- This small piece passes a coil spring's force to the ball of an overload valve in a hydraulic jack.
- Datum: the centre of the seated ball, which is 3 mm in diameter.
- The ball stands 0.97 mm proud of its seat's flat face, which is 9 mm across. It sits in a pocket in that face, 3.3 mm wide and 1.8 mm deep. A screwdriver slot, 1.5 mm wide and 1.5 mm deep, runs across the face and through the pocket.
- The spring is 11 mm outside and 7 mm inside. Its end must rest 5 mm from the datum, since that sets its force of about 169 N.
- Everything sits in a 13 mm bore. Oil that passes the 1.6 mm seat must get away freely, through a 3 mm hole in the bore's wall beside the seat's face.
- The ball lifts up to 1.5 mm and must return to the middle of its seat.
- It works in clean hydraulic oil.
- 50,000 a year.

A 90° dimple, 2.4 mm across, keeps the ball in the middle of the holder. The holder itself has 0.6 mm of play to each side in the bore, so it is the seat's pocket that leads the ball back: at full lift the ball still stands 0.5 mm deep in it. The nose round the dimple is 5.5 mm wide and ends about 0.4 mm short of the seat's face, so the spring's force reaches the ball and not the seat.

From the nose a cone widens to an 11.8 mm flange, on which the spring rests. The oil leaves ahead of the flange. First it must pass the ball, and the ring round the ball in its pocket has only π/4 × (3.3² − 3²) = 1.5 mm², less than the 2.0 mm² of the 1.6 mm seat. But the seat's slot opens the pocket on both sides, and below the ball's middle it adds 2 × 1.5 × 0.97 = 2.9 mm². Together that is 4.4 mm², over twice the seat's area. Then comes the gap between nose and seat. Where that is narrowest, round the 3.3 mm pocket, it has π × 3.3 × 0.39 = 4.0 mm², also twice the seat's area, and the slot runs on beneath it. Both ways widen as the ball lifts. Round the flange the 13 mm bore leaves a ring of 23 mm², so the oil behind it does not hinder the lift. A 6.5 mm spigot, 7 mm long, enters the spring and keeps it in line.

All of this is round and free of undercuts, so the piece is cold headed in one go from C10C wire, dimple included, with no machining. The load is small and steady, and soft steel will do.

The part in CadQuery (millimetres):

```python
"""Ball holder.

Z = 0 is the face on which the spring rests, and Z points into the spring.
The centre of the seated ball, the brief's datum, is at Z = -5.
"""

from math import sqrt
import cadquery as cq

RELIEF_DEPTH = 48.5
RELIEF_BALL = 3
RELIEF_SEAT = 1.6


def seated(ball, hole):
    """How far a ball's centre stands off the edge of its seat."""
    return sqrt(ball**2 - hole**2) / 2


RELIEF_BALL_AT = RELIEF_DEPTH - seated(RELIEF_BALL, RELIEF_SEAT)
HOLDER_AT = RELIEF_BALL_AT - 5


def turned(*profile):
    """Revolves a profile of (diameter, z) points about Z."""
    return (
        cq.Workplane("XZ")
        .polyline([(d / 2, z) for d, z in profile])
        .close()
        .revolve(360, (0, 0), (0, 1))
    )


HOLDER_DIMPLE = RELIEF_BALL / sqrt(2) - (RELIEF_BALL_AT - HOLDER_AT)
HOLDER_PROFILE = [(0, HOLDER_DIMPLE), (2.4, HOLDER_DIMPLE - 1.2), (5.5, HOLDER_DIMPLE - 1.2), (11.8, -1.5), (11.8, 0), (6.5, 0), (6.5, 6.5), (5.5, 7), (0, 7)]

holder = turned(*HOLDER_PROFILE)

result = holder
```
